The fixed half of a drone's arm hinge joins a carbon stub tube to an arm that folds by 140°, both tubes being 40 mm outside with 2 mm walls. Along their common axis, outward from the hinge line, the stub ends at -8 mm and the arm tube begins at 2.5 mm; the 6 mm hinge pin stands 29 mm to one side, through an eye of 7.7 mm radius that is 44 mm wide over its bushes. When the arm is straight, this part and the arm's own half shell enclose the arm tube, 46 mm outside as far as 58 mm and tapering to 43.6 mm at 70 mm, and a hand nut with an M52 x 5 thread closes over both from 22 mm outward; the rotor pulls with up to 255 N at 437 mm, leads run through the middle, and 1,200 are needed a year for outdoor use.

One piece has to be socket, hinge, fold stop and half a thread. At 1,200 a year I mould it in PA6-GF30, across the tube's axis, with slides for the socket and the ears.

- **Socket:** it is 74 mm deep, because the rotor's moment at its middle is 255 N x 0.482 m = 123 N m. It is moulded with a taper and bored to 40.1 mm, up to a shoulder that stops the tube. Six 4.1 mm rivet holes lie in two rings, 36 mm apart.
- **Ears:** they stand 44 mm apart and are about 5 mm thick at the pin. The wall behind the gap stops the fold.
- **Trough:** this half shell is open to one side, so its thread ribs come straight out of the tool. Their crests are cut back to 50 mm diameter. The nose tapers for the nut to wedge on.

Pockets in the block and recesses in the ears keep the walls even, and most faces along the draw have 0.6 to 1° of draft. The walls of the ears' recesses, up to 2.9 mm deep, and the 1.35 mm step at the trough's inner end lean by 1° as well, since straight ones would scrape along the tool as it opens. The lean brings the step's foot out to 0.75 mm, still clear of the arm tube.

The part in CadQuery (millimetres):

```python
"""Hinge fork."""

import math
import cadquery as cq


def sin(degrees):
    return math.sin(math.radians(degrees))


def cos(degrees):
    return math.cos(math.radians(degrees))


def tan(degrees):
    return math.tan(math.radians(degrees))


DRAFT, FINE_DRAFT = 1, 0.6
TUBE_D = 40
TUBE_SEAT_D = TUBE_D + 0.1
STUB_TO = -8
PIVOT = 29
EYE_R = 8
SHELL_R, SOCKET_END, SOCKET_CORNER = 23, -82, 24.3
BLOCK_FROM, BLOCK_TO, BLOCK_HALF, EAR_IN, EAR_RECESS = -20, 9, 27.5, 22, 2.9
THREAD_PITCH = 5
THREAD_CREST = 50
THREAD_FROM = 27
THREAD_RIBS = 6
TROUGH_NOSE, TROUGH_END, TROUGH_TIP_R = 58, 71, 21.8
SOCKET_RIVETS = (-27, -63)
SOCKET_RIVET_TURNS = (0, 90, 180)
RIVET_HOLE = 4.1
PIN_D = 6
BUSH_FLANGE_D = 14


def rivet_hole(x, turn):
    hole = cq.Workplane("XY", origin=(x, 0, SHELL_R + 1)).circle(RIVET_HOLE / 2).extrude(-6)
    return hole.rotate((0, 0, 0), (1, 0, 0), turn)


def thread_ribs(side):
    """The half turns of the lock thread that lie on the -Y (-1) or the +Y side (1)."""
    root, crest, flat = SHELL_R - 0.5, THREAD_CREST / 2, 0.75
    foot = flat + (crest - root) * tan(30)
    helix = cq.Wire.makeHelix(THREAD_PITCH, THREAD_PITCH / 2, SHELL_R)
    rib = (
        cq.Workplane("XZ")
        .polyline([(root, -foot), (crest, -flat), (crest, flat), (root, foot)])
        .close()
        .sweep(helix, isFrenet=True)
        .val()
    )
    first = THREAD_FROM + (THREAD_PITCH / 2 if side > 0 else 0)
    return [
        cq.Workplane(obj=rib.moved(cq.Plane((first + k * THREAD_PITCH, 0, 0), (0, 0, -side), (1, 0, 0)).location))
        for k in range(THREAD_RIBS - (side > 0))
    ]


def drafted(x0, z0, x1, z1, y, depth, grow=False):
    """A block from the plane at y, along Y by depth, that narrows by the draft as it goes (or widens)."""
    shrink = abs(depth) * tan(DRAFT) * (-1 if grow else 1)
    ends = [
        cq.Wire.makePolygon(
            [cq.Vector(x0 + s, at, z0 + s), cq.Vector(x1 - s, at, z0 + s), cq.Vector(x1 - s, at, z1 - s), cq.Vector(x0 + s, at, z1 - s)],
            close=True,
        )
        for at, s in ((y, 0), (y + depth, shrink))
    ]
    return cq.Workplane(obj=cq.Solid.makeLoft(ends, True))


def along_x(d, x0, x1):
    return cq.Workplane("YZ", origin=(x0, 0, 0)).circle(d / 2).extrude(x1 - x0)


def fork_pockets():
    """The ribbed side of the block, and the cells behind the fold stop."""
    ring = along_x(2 * SHELL_R, BLOCK_FROM, BLOCK_TO)
    tube = along_x(TUBE_D + 3, BLOCK_FROM, BLOCK_TO)
    outer = [drafted(BLOCK_FROM + 4, z0, BLOCK_TO - 4, z1, -7, -25, True).cut(ring) for z0, z1 in ((-24, -14.5), (-11.5, -1.5), (1.5, 11.5), (14.5, 24))]
    inner = [drafted(BLOCK_FROM + 3.8, z0, -EYE_R - 3.8, z1, 7, 35, True).cut(ring) for z0, z1 in ((-21.5, -10), (-6.5, 6.5), (10, 21.5))]
    root = [drafted(-EYE_R + 0.6, z0, -3.5, z1, 4, PIVOT - 4, True).cut(tube) for z0, z1 in ((-21, -10), (10, 21))]
    return outer + inner + root


def ear_recesses(side):
    """The two long recesses in the outer face of the upper (1) or the lower ear (-1); they widen outward by the draft."""
    y0, y1 = -5.5, PIVOT - EYE_R - 1
    recesses = []
    for x0, x1 in ((BLOCK_FROM + 3, -6.5), (-4.5, BLOCK_TO - 3)):
        upper = (
            cq.Workplane("XY", origin=((x0 + x1) / 2, (y0 + y1) / 2, BLOCK_HALF - EAR_RECESS))
            .placeSketch(cq.Sketch().rect(x1 - x0, y1 - y0).vertices().fillet(1.5))
            .extrude(EAR_RECESS + 1, taper=-DRAFT)
        )
        recesses.append(upper if side > 0 else upper.mirror("XY"))
    return recesses


def cheek(y):
    """Half the width between the ears at y; it is EAR_IN where the bush's flange first meets them."""
    return EAR_IN + (y - PIVOT + BUSH_FLANGE_D / 2) * tan(FINE_DRAFT)


def fork_body():
    """The fork before its bores and pockets."""
    flat = SHELL_R * tan(22.5)
    roof = SHELL_R - flat * tan(DRAFT)
    socket = (
        cq.Workplane("YZ", origin=(SOCKET_END, 0, 0))
        .polyline([
            (0, -SHELL_R), (flat, -roof), (SHELL_R, -flat), (SHELL_R, flat), (flat, roof),
            (0, SHELL_R), (-flat, roof), (-SHELL_R, flat), (-SHELL_R, -flat), (-flat, -roof),
        ])
        .close()
        .extrude(BLOCK_FROM + 2 - SOCKET_END)
        .intersect(along_x(2 * SOCKET_CORNER, SOCKET_END, BLOCK_FROM + 2))
    )
    block = drafted(BLOCK_FROM, -BLOCK_HALF, BLOCK_TO, BLOCK_HALF, 0, -SHELL_R - 3)
    block = block.edges("|X").edges("<Y").fillet(17)
    ears = drafted(BLOCK_FROM, -BLOCK_HALF, BLOCK_TO, BLOCK_HALF, 0, PIVOT + EYE_R + 0.5)
    ears = ears.edges("|Z").edges(">Y").edges(">X").fillet(EYE_R)
    body = socket.union(block).union(ears).union(trough_blank())
    for rib in thread_ribs(-1):
        body = body.union(rib)
    return body


def trough_blank():
    """One half of the shell that closes round the arm tube; the nut wedges on its nose."""
    return (
        cq.Workplane("XZ")
        .polyline([(0, 0), (0, SHELL_R), (TROUGH_NOSE, SHELL_R), (TROUGH_END - 0.6, TROUGH_TIP_R), (TROUGH_END, 0)])
        .close()
        .revolve(180, (0, 0, 0), (1, 0, 0))
    )


def fork_gap():
    """The room between the ears; its back wall is the fold stop."""
    lean = tan(DRAFT)
    low, high = -1, PIVOT + 13
    cheeks = (
        cq.Workplane("YZ")
        .polyline([(low, -cheek(low)), (high, -cheek(high)), (high, cheek(high)), (low, cheek(low))])
        .close()
        .extrude(BLOCK_TO + 11, both=True)
    )
    return (
        cq.Workplane("XY")
        .moveTo(-EYE_R, PIVOT)
        .lineTo(-EYE_R - 12 * lean, PIVOT + 12)
        .lineTo(BLOCK_TO + 2, PIVOT + 12)
        .lineTo(BLOCK_TO + 2, 0)
        .lineTo(0.4, 0)
        .lineTo(0, PIVOT - EYE_R)
        .threePointArc((-EYE_R * cos(45), PIVOT - EYE_R * sin(45)), (-EYE_R, PIVOT))
        .close()
        .extrude(EAR_IN + 1, both=True)
        .intersect(cheeks)
    )


def fork_core():
    """The socket as it is moulded, with the shoulder that the stub tube stops on."""
    r, taper = TUBE_D / 2, (STUB_TO - SOCKET_END) * tan(FINE_DRAFT)
    return (
        cq.Workplane("XY")
        .polyline([
            (SOCKET_END, 0), (SOCKET_END, r + 0.7), (SOCKET_END + 1, r - 0.05), (STUB_TO, r - 0.05 - taper),
            (STUB_TO, r - 1.2), (1, r - 1.3), (1, 0),
        ])
        .close()
        .revolve(360, (0, 0, 0), (1, 0, 0))
    )


def trough_bore():
    """The arm tube's seat; below the gap its inner end leans by the draft, and the socket's core runs on past it."""
    room = (
        cq.Workplane("XY")
        .polyline([
            (0.4, TUBE_D), (0.4, 0), (0.4 + TUBE_D * tan(DRAFT), -TUBE_D),
            (TROUGH_END + 2, -TUBE_D), (TROUGH_END + 2, TUBE_D),
        ])
        .close()
        .extrude(TUBE_D, both=True)
    )
    return along_x(TUBE_SEAT_D, 0, TROUGH_END + 1).intersect(room)


def moulded_fork():
    body = fork_body().cut(fork_gap()).cut(fork_core()).cut(trough_bore())
    for pocket in fork_pockets() + ear_recesses(1) + ear_recesses(-1):
        body = body.cut(pocket)
    pin = cq.Workplane("XY", origin=(0, PIVOT, -BLOCK_HALF)).circle(PIN_D / 2).extrude(2 * BLOCK_HALF)
    return body.cut(pin)


part = moulded_fork().cut(along_x(TUBE_SEAT_D, SOCKET_END, STUB_TO))
for x in SOCKET_RIVETS:
    for turn in SOCKET_RIVET_TURNS:
        part = part.cut(rivet_hole(x, turn))

result = part
```
